A ball bearing in the head of a revolving lathe centre has to be held in its housing by its outer ring. Your part does the holding.

Zero is the front face of that outer ring, positive toward the work. The outer ring measures 42 outside and 31 inside. The inner ring, 30.4 outside, and the seal next to it must stay untouched. The housing's mouth has an M45 x 1 thread from 1 to 6.5 mm, where the housing ends. A 25 mm spindle turns through the middle. Other turning parts begin at 7.5 mm.

Clamp the outer ring with about 3,300 N, so that neither a pull on the spindle nor the 300 N bearing preload can shift it. It is tightened from the front and must come out again for service. Oil and fine chips are about. We build 1,500 centres a year, with one of these in each.

A threaded ring fills the mouth: M45 x 1 and 6.5 mm long, flush with the housing. After its chamfers, nearly five threads engage. The clamp force needs about 0.2 x 0.045 x 3,300 = 30 N m.

Only the face outside 38 mm touches the bearing. Inside that the ring is cut back 0.5 mm, which keeps it off the seal and the inner ring. The 25.5 mm bore leaves 0.25 mm round the spindle, a narrow way for chips.

Two holes, 4 mm wide and 3 mm deep on a 35 mm circle, take a pin spanner. Each pin pushes with 30 / 0.035 = 860 N, or about 70 N/mm² on the side of its hole, which C45 takes without hardening. The bearing face and thread are turned in one chucking, so the face clamps squarely. The ring is then drilled and blackened.

The part in CadQuery (millimetres):

```python
"""Front ring. z = 0 where it clamps the ball bearing's outer ring on the housing's shoulder; tightened to 30 N m."""

import cadquery as cq

EDGE = 0.5  # depth of the cut-back inside SHOULDER_D
THREAD_RELIEF_H = 0.75
BALL_BORE = 25
BALL_W = 9
THRUST_H = 10
SPACER_W = 0.5
SPIGOT_END = 35.5
POCKET_Z = 7
SHOULDER_D = 38
COLLAR_L = 2.5
THRUST_Z = POCKET_Z + SPACER_W
COLLAR_Z = THRUST_Z + THRUST_H
SHOULDER = COLLAR_Z + COLLAR_L
RING_Z = SHOULDER + BALL_W
RING_THREAD, RING_W, RING_BORE = 45, SPIGOT_END - RING_Z, BALL_BORE + 0.5  # M45 x 1
SPANNER_D, SPANNER_CIRCLE, SPANNER_DEPTH = 4, 35, 3

r, c = RING_THREAD / 2, THREAD_RELIEF_H
ring = (
    cq.Workplane("XZ")
    .polyline([
        (SHOULDER_D / 2, 0), (r - c, 0), (r, c), (r, RING_W - c), (r - c, RING_W), (RING_BORE / 2, RING_W),
        (RING_BORE / 2, EDGE), (SHOULDER_D / 2 - EDGE, EDGE),
    ])
    .close()
    .revolve(360, (0, 0), (0, 1))
    .faces(">Z")
    .workplane(origin=(0, 0, RING_W))
    .polarArray(SPANNER_CIRCLE / 2, 0, 360, 2)
    .hole(SPANNER_D, SPANNER_DEPTH)
)

result = ring
```
